Swing-out legs steady a mobile glass lifter, and each one tries to pull the bottom of its chassis side panel outward. Design the member that joins the two panels under the floor, 120 a year. The panels' inner faces are 740 mm apart, and they reach 48 mm below the floor plate's flat underside, which is open for welding along the whole width. With 20 kN on one jack, the lower leg bracket pulls with 112 kN, centred 40 mm below the floor. The upper bracket pushes inward just as hard, 140 mm higher. On the 12 mm floor plate, right above the new member, ribs 100 mm high and 16 mm thick are welded in line from panel to panel. Nothing may hang more than 55 mm below the floor. The place is exposed to water and grit.

The pull runs straight across the chassis, so a straight flat bar between the panels will do, as long as the floor and its ribs bend with it: S355 plate, laser-cut to 740 × 48 × 16 mm. It stands on edge and fills the height between the floor and the panels' lower edge, so it can be welded to the panels over its full depth.

The section is 48 × 16 = 768 mm². At 112 kN that gives 146 MPa on average. The pull enters 16 mm below the bar's middle, and this bending adds 112,000 × 16 / 6144 = 292 MPa at the lower edge. That makes 438 MPa, so the bar alone would yield. The weld along the floor is therefore part of the design, because bar, floor plate and ribs then bend as one section. With 100 mm of the floor's width counted, its second moment of area is 5.96 million mm⁴, and its neutral axis lies 72.6 mm above the bar's lower edge. The two brackets' couple, 112 kN × 140 mm = 15.7 kN m, then gives 191 MPa at that edge, a factor of 1.9 on yield. The ribs' upper edge, 87.4 mm above the neutral axis, is pressed with 230 MPa, which leaves a factor of 1.5 for the section as a whole. There are no holes or notches to weaken the section.

The part in build123d (millimetres):

```python
"""Leg tie, drawn lying flat: in place, x runs across the chassis, y points up to the floor, and z is the thickness."""

from build123d import *

BODY_HALF, PANEL_T = 380, 10
FLOOR_Z = 150
SIDE_PLAY = 0.5
LEG_SHIM = (35, 45, 1.5)
LEG_Z = 130
LEG = (60, 100, 12.5, 16)
LEG_ROOT_H = 120
LEG_BRACKET_T = 16
LEG_RIB_T = 16
LEG_PIN_L = LEG_ROOT_H + 2 * (SIDE_PLAY + LEG_SHIM[2] + LEG_BRACKET_T)
LEG_LOW = LEG_Z + (LEG[1] - LEG_PIN_L) / 2
ON_FLOOR = (Align.CENTER, Align.CENTER, Align.MIN)

with BuildPart() as tie:
    Box(2 * (BODY_HALF - PANEL_T), FLOOR_Z - LEG_LOW, LEG_RIB_T, align=ON_FLOOR)

result = tie.part
```
